- Sliding contact between a fixed terminal and the bar of a drawout circuit breaker. Twelve lie side by side on each face of the bar, 24 in parallel, for 4000 A.
- Yearly need: 172,800.
- Datum: the terminal's front end, y back; z 0 is its surface, level with the bar's.
- The bar comes in from the front and stops at y -2.5. Its edges have 1.5 mm lead-ins.
- The terminal has a cross groove at y 21.5, 4.4 wide and 1.5 deep.
- A leaf spring presses at y 4.5, z 11.5, with 48 N, and with 38 N on the outermost blades.
- Fault: 143 kA peak through the bar must not lift the contact.
- With the bar out, the blade must stay in place, ready for the next entry.
- Room: 100 mm of width for the twelve; y -19 to 29; z up to 17.
- Indoors, -5 to 40 °C.

At 172,800 a year the blade has to be one flat profile that a press tool punches from strip. It is 8 mm copper, silvered, since bare copper would oxidise at the sliding face. Twelve at a pitch of 8.35 mm fill the 100 mm.

The narrowest section is 8 × 10.5 mm: 4000 / 24 / 84 = 2.0 A/mm².

A 4 mm key sits in the terminal's groove, so the entering bar can't push the blade along. The blade touches the terminal from y 15.5 on, and the bar on a rounded land at y -10.5. Of the weakest spring's 38 N the land gets 38 × 11 / 26 = 16 N. At 143 / 24 = 6 kA the contact is blown off with about 10⁻⁷ × 6000² × 3 = 11 N, where 3 is an estimate for the size of the contact spot. So it stays shut if the blades share the current evenly, which is to be tested.

Between them a heel stands 0.65 mm clear of the terminal. With the bar out it lands there, and the front sinks only 0.65 × 26 / 15 = 1.1 mm, within the bar's 1.5 mm lead-in.

The part in CadQuery (millimetres):

```python
"""Bridge blade. Bridges the breaker's bar and the rear terminal, whose faces lie on z = 0.
The terminal's front end, the brief's y 0, lies at y = 307.5 here.
With the bar out, its heel lands on the terminal in front of the spring, and its land sinks 1.1 mm only"""

import cadquery as cq


def about(middle, size):
    return middle - size / 2, middle + size / 2


FINGER_T = 8
BLADE_Y = (289, 335)
NOSE_Y = 307.5
GROOVE_Y = 329
HEEL_GAP = 0.65

front, rear = BLADE_Y
key = about(GROOVE_Y, 4)
blade = (
    cq.Workplane("YZ")
    .workplane(offset=-FINGER_T / 2)
    .polyline([
        (front + 0.5, 3.5), (front + 5, 0), (front + 8, 0), (front + 12, 2.5),
        (NOSE_Y - 2.5, 2.5), (NOSE_Y + 0.5, HEEL_GAP), (322, HEEL_GAP), (323, 0),
        (key[0], 0), (key[0], -1.4), (key[1], -1.4), (key[1], 0),
        (rear, 0), (rear, 13), (319, 13), (316, 11.5), (308, 11.5), (305, 13), (front + 2, 13),
    ])
    .close()
    .extrude(FINGER_T)
)
blade = blade.edges("|X").edges(cq.selectors.NearestToPointSelector((0, front + 2, 13))).fillet(2)
blade = blade.edges("|X").edges(cq.selectors.NearestToPointSelector((0, front + 5, 0))).fillet(8)

result = blade
```
